An infrared distance sensor looks out through the nose of a robot's plastic shell. This part closes the opening, keeps dust out and hides what is behind it.

Datum: robot's centre, floor level.
- The shell's nose is a cone of 250 mm radius at 70 mm height, leaning in by 1°, with a 3 mm wall.
- The opening is symmetrical. Its top edge lies at 106 mm height and reaches 156 mm to each side. The lower edge runs from (149, 93) through (58, 92) to (50, 77), given as side and height in mm, and then level across the middle. Its corners have a 2 mm radius.
- The sensor's two 12 mm lenses sit 8 mm either side of the middle at 86 mm height. They end 240 mm ahead of the datum.

The outer face should be protected from scraping along walls. No fastener may show. Make 3,000 a year.

The pane must follow a conical nose, pass infrared and look dark. Injection-moulded polycarbonate does all three, with a tint that blocks visible light but not the sensor's. It also stands knocks.

The part is a shallow pan. Its front fills the opening with 0.2 mm of gap all round and lies 1 mm behind the shell's surface, so the shell touches a wall first. Behind the wall a flange laps 5 mm past the opening. It gives a hidden surface for adhesive, with 0.1 mm left for the bond.

A solid plug would be nearly 4 mm thick, and would sink and distort the beam. I hollow it from behind, so the front and its sides are 2 mm thick and the flange 1.7 mm. Both lenses look through the even 2 mm front, in the deeper middle of the opening. The back of the flange lies about 245 mm from the datum, clear of the sensor.

CAD program (build123d, mm):

```python
"""Window."""

import math
from build123d import *

UP = (Align.CENTER, Align.CENTER, Align.MIN)


def tan(degrees):
    return math.tan(math.radians(degrees))


LENGTH = 500
CORNER_R = 70
WALL = 3
DRAFT = 1
WAIST_Z = 70  # height at which the nose's radius is LENGTH / 2
WINDOW = [(156, 106), (149, 93), (58, 92), (50, 77)]  # y, z of one half
WINDOW_T, WINDOW_SUNK, WINDOW_LAP = 2, 1, 5


def outline(points, radius=0):
    """A polygon, with its corners rounded."""
    area = sum(a[0] * b[1] - a[1] * b[0] for a, b in zip(points, [*points[1:], points[0]]))
    with BuildSketch() as sketch:
        Polygon(*(points if area > 0 else points[::-1]), align=None)
        if radius:
            fillet(sketch.vertices(), radius)
    return sketch.sketch


def window_prism(grow):
    """The window's outline, larger by grow, drawn along X through the nose."""
    with BuildPart() as prism:
        with BuildSketch(Plane.YZ.offset(LENGTH / 2 - CORNER_R - 5)) as sketch:
            add(outline([*WINDOW, *[(-y, z) for y, z in WINDOW[::-1]]]))
            if grow:
                offset(amount=grow, kind=Kind.INTERSECTION)
            fillet(sketch.vertices(), 2)
        extrude(amount=2 * CORNER_R)
    return prism.part


def nose(inset):
    """The cone that the shell's end walls lie on, drawn in by inset."""
    with BuildPart() as cone:
        Cone(LENGTH / 2 - inset + WAIST_Z * tan(DRAFT), LENGTH / 2 - inset - WAIST_Z * tan(DRAFT), 2 * WAIST_Z, rotation=(0, 0, 90), align=UP)
    return cone.part


with BuildPart() as flange:  # bonded behind the wall
    add(window_prism(WINDOW_LAP))
    add(nose(WALL + 0.1), mode=Mode.INTERSECT)
with BuildPart() as hollow:
    add(window_prism(-WINDOW_T - 0.2))
    add(nose(WINDOW_SUNK + WINDOW_T), mode=Mode.INTERSECT)
with BuildPart() as window:
    add(window_prism(-0.2))
    add(nose(WINDOW_SUNK), mode=Mode.INTERSECT)
    add(flange.part)
    add(nose(WALL + WINDOW_T - 0.2), mode=Mode.SUBTRACT)
    add(hollow.part, mode=Mode.SUBTRACT)

result = window.part
```
